A robot's cables rise through the middle of its base reducer, which is full of grease. A liner must keep the two apart. It turns with the upper casting, at up to 35 rpm.

Heights count upward from the reducer's output face, on its axis.

- Upper casting: 68 mm H7 bore from +4 to +27, with a recess 77 mm across from 0 to +4. The casting's inner floor is at +27.
- The reducer's output face, bored 72 mm, closes the recess from below.
- The input shaft below is bored 70 mm and turns at up to 1,300 rpm.
- A 68 x 82 x 7 lip seal stands still in the base, from −93.5 to −86.5, with its lip at −89. It is entered from above.
- Clear way for the cables: at least 55 mm.
- 400 a year.

The seal's lip needs a smooth, round steel surface, but at 35 rpm it rubs at only π×0.068×35/60 = 0.12 m/s, so unhardened C45 will do. The sleeve is turned from tube and blackened.

Its outside is 68 mm where the seal runs, which leaves 1 mm all round inside the fast input shaft. The bore is 60 mm, for a 4 mm wall. The top is 68.06 mm and presses into the casting over 23 mm. A 76 mm collar, 3.8 mm thick, lies in the recess: the casting stops it from above and the reducer's face from below, so the sleeve cannot creep far even if the press fit slackens. A collar as thick as the recess is deep, 4 mm, would have no play: with ±0.1 mm on each it could stand 0.2 mm proud, and then hold the casting off the reducer's face, where the two must bolt together solidly. The collar's underside therefore lies 0.2 mm above that face, and at worst is flush with the casting; a slack sleeve can shift by 0.4 mm at most, which does the seal no harm.

The foot ends at −95, below the seal, and tapers over its last 4 mm to 65.6 mm. The taper opens the lip gently at assembly and stops 2 mm short of where the lip runs. Chamfers of 1 and 2 mm at the bore's ends spare the cables.

The model, in build123d:

```python
"""J1 sleeve."""

import math
from collections import namedtuple
from build123d import *

LEAD_IN = 0.5
CENTRE, SEAM = (0, 0), 53


def polar(r, angle, centre=CENTRE):
    return centre[0] + r * math.cos(math.radians(angle)), centre[1] + r * math.sin(math.radians(angle))


def eased(*profile):
    """A profile of points (radius, height), with a chamfer at each that has a third size."""
    points = []
    for k, (r, z, *chamfer) in enumerate(profile):
        neighbours = profile[k - 1][:2], profile[(k + 1) % len(profile)][:2]
        shares = [(n, chamfer[0] / math.dist((r, z), n)) for n in neighbours] if chamfer else [((r, z), 0)]
        points += [(r + (n[0] - r) * share, z + (n[1] - z) * share) for n, share in shares]
    return points


def section(profile):
    """Half the section of a turned piece."""
    return Face(Wire.make_polygon([(*polar(r, SEAM), z) for r, z in profile]))


Cycloidal = namedtuple("Cycloidal", "flange thick spigot pilot body front back carrier face crank sun bore")
J1_RV = Cycloidal(264, 20, 213, 6, 200, 48, 4, 180, 56, 66, 91, 72)
DRIVE_FIT = 0.06
BASE_TOP = 231
J1_SEAL = (68, 82, 7)
CENTRE_BEARING_SEAT = 202
CENTRE_RELIEF = (93, 1.5)
J1_SEAL_SEAT = CENTRE_BEARING_SEAT - CENTRE_RELIEF[1] - J1_SEAL[2]
J1_CARRIER_TOP, TURRET_FLOOR = BASE_TOP + J1_RV.face, 314
SLEEVE_R, SLEEVE_SEAT = J1_SEAL[0] / 2, (J1_SEAL[0] + DRIVE_FIT) / 2
SLEEVE_FOOT, SLEEVE_TOP = J1_SEAL_SEAT - 1.5 - J1_CARRIER_TOP, TURRET_FLOOR - J1_CARRIER_TOP
COLLAR_PLAY = 0.2  # keeps the collar from standing proud of its recess
J1_SLEEVE = eased((30, SLEEVE_FOOT, 1), (SLEEVE_R - 1.2, SLEEVE_FOOT), (SLEEVE_R, SLEEVE_FOOT + 4), (SLEEVE_R, COLLAR_PLAY), (38, COLLAR_PLAY), (38, 4), (SLEEVE_SEAT, 4),
                  (SLEEVE_SEAT, SLEEVE_TOP, LEAD_IN), (30, SLEEVE_TOP, 2))

with BuildPart() as sleeve:
    revolve(section(J1_SLEEVE), Axis.Z)

result = sleeve.part
```
